Owners fetch this pool robot from the bottom by a cord, which pulls up to 100 N straight up on one anchor on the robot's top. The anchor stands on a round plastic seat, 32 mm across, that must not carry the pull; the load-bearing roof lies 10.6 mm below it and is reached through two 7.3 mm holes, 9.5 mm to either side of the cord's axis, with 3.2 mm screw holes in the roof beneath them. The cord comes in a soft sleeve of 7.2 mm, which ends inside the anchor in a flange of 9.6 × 2.5 mm with a crimped steel stop, 9 mm across and 8 mm long, behind it; all this sits in chlorinated water and sun, and 30,000 are made a year.

The pull must reach the roof without loading the seat. Two legs of 6.6 mm pass through the holes and stand on the roof, and a screw from below into each takes 50 N.

Glass-filled polyamide is strong enough to hold those screws in slim legs, and moulding forms legs and pocket in one core.

A 3 mm wall at the top holds the cord's end. Its 6.7 mm hole squeezes the 7.2 mm sleeve tight. The steel stop pulls the flange against the wall over the ring between 6.7 and 9 mm, which is 28 mm²: 100 N gives 3.5 MPa.

Flange and stop together are 10.5 mm long. At 17.4 mm high, the fitting keeps them wholly above the seat in a 10 mm pocket that widens downward, so the cord is threaded from below. Four lobes lean against the stem above a 29 mm foot.

The part in CadQuery (millimetres):

```python
"""Tether fitting. Stands on the top panel; its legs are screwed to the dome's roof."""

from math import radians, tan
import cadquery as cq

PILOT_D = 2.3
BOSS_D = 6.6
ROOF_Z = 161
TETHER_LEG_X = 9.5
TETHER_SEAT_Z = 171.6
FITTING_H = 17.4
RELIEF_SEAT = 3
RELIEF_HOLE = 6.7


def posts(places, root, tip, d, draft=0.6):
    """Drafted round bosses or pockets, d across at the tip."""
    wide = d / 2 + abs(tip - root) * tan(radians(draft))
    post = cq.Solid.makeCone(
        d / 2, wide, abs(tip - root), pnt=cq.Vector(0, 0, tip), dir=cq.Vector(0, 0, root - tip)
    )
    return cq.Workplane("XY").pushPoints(places).eachpoint(lambda loc: post.moved(loc))


def pilots(places, mouth, floor):
    """Blind, drafted holes for thread-forming screws."""
    return posts(places, mouth, floor, PILOT_D - 0.1)


legs, drop = [(TETHER_LEG_X, 0), (-TETHER_LEG_X, 0)], ROOF_Z - TETHER_SEAT_Z

# four lobes
lobe = cq.Solid.makeCone(
    2.9, 1.8, FITTING_H - 5, pnt=cq.Vector(0, 0, 1.5), dir=cq.Vector(-tan(radians(7)), 0, 1)
)
lobes = cq.Workplane("XY").polarArray(7.4, 45, 360, 4).eachpoint(lambda loc: lobe.moved(loc))

fitting = (
    cq.Workplane("XZ")
    .polyline([(0, 0), (14.5, 0), (14.4, 2), (12.5, 3), (7.4, 3), (6.4, FITTING_H - 1), (5.4, FITTING_H), (0, FITTING_H)])
    .close()
    .revolve(360, (0, 0, 0), (0, 1, 0))
    .union(lobes)
    .union(posts(legs, 1, drop, BOSS_D))
    .cut(posts([(0, 0)], -1, FITTING_H - RELIEF_SEAT, 10, 2))
    .cut(cq.Workplane("XY").circle(RELIEF_HOLE / 2).extrude(FITTING_H + 1))
    .cut(pilots(legs, drop - 1, 0.5))
)

result = fitting
```
